In a drone's camera gimbal, each driven pivot joins a bearing housing to the end of a 25 mm tube by two side members, 38 mm apart between their middles; this is the one that doesn't carry the servo. With the pivot axis as origin and the tube toward −x, two split clamps stand at x = −25 and −55 mm with M3 bolts at y = ±16 mm, and the housing has a 19.9 mm spigot, 1.4 mm long, a 32 mm flange and three M3 threads at radius 12.75 mm from 0°. The worst pivot holds 1.5 kg hung 155 mm out along its axis, and there a 32 mm angle sensor shares the housing's three screws on the outer face; two are fitted to each aircraft, so 200 are made a year, and they work outdoors.

The hung mass makes a moment of 1.5 × 9.81 × 0.155 = 2.3 N m. The two side members take it as a push and a pull in their own planes: 60 N each, plus about 7 N of weight. A flat plate is good at that.

The weakest section lies beside the housing's bore and runs through two of its screw holes, which leave 27 mm². The stress there is 2.5 MPa, so 2 mm phenolic laminate is ample and saves mass over aluminium. It is drilled and routed.

The nose has a radius of 17 mm, to back the whole 32 mm flange. From there the sides widen to 40 mm, which leaves 4 mm beyond each bolt's centre. The 20 mm bore centres the housing, and its 1.4 mm spigot stays below the outer face. An 18 × 12 mm window between the clamps removes material that carries little.

The part in OpenSCAD (millimetres):

```openscad
// Cheek.

$fn = 96;

PLATE = 2;
M3_HOLE = 3.2;
CLAMP_H = 18;
BOLT_Y = 16;
FACE = CLAMP_H + PLATE;  // from a tube's axis to the outside of a plate on its clamp
PIVOT_HOUSING = [20, 32, 12.75];
PIVOT_CLAMPS = [-25, -55];
CHEEK_NOSE = 17;

eps = 0.01;

function polar(angle, r) = [r * cos(angle), r * sin(angle)];

function circle_of(r, count, start = 0) =
    [for (k = [0 : count - 1]) polar(start + 360 * k / count, r)];

function clamp_holes(radii) =
    [for (r = radii, y = [-BOLT_Y, BOLT_Y]) [r, y]];

module holes(points, d = M3_HOLE) {
    for (p = points)
        translate(p) circle(d = d);
}

// Rounds every corner at which the outline breaks.
module round_corners(radius) {
    offset(r = -radius) offset(delta = radius)
        offset(r = radius) offset(delta = -radius)
            children();
}

module rounded_rectangle(size, radius) {
    offset(r = radius)
        square([size[0] - 2 * radius, size[1] - 2 * radius], center = true);
}

clamps = PIVOT_CLAMPS;

back = clamps[1] - 4;
shoulder = clamps[0] + 4;

module outline() {
    round_corners(2) {
        circle(CHEEK_NOSE);
        polygon([
            [0, CHEEK_NOSE], [shoulder, FACE], [back, FACE],
            [back, -FACE], [shoulder, -FACE], [0, -CHEEK_NOSE]
        ]);
    }
}

difference() {
    linear_extrude(PLATE) outline();

    translate([0, 0, -eps]) linear_extrude(PLATE + 2 * eps) {
        circle(PIVOT_HOUSING[0] / 2);
        translate([(clamps[0] + clamps[1]) / 2, 0])
            rounded_rectangle([18, 12], 4);
        holes(concat(clamp_holes(clamps), circle_of(PIVOT_HOUSING[2], 3)));
    }
}
```
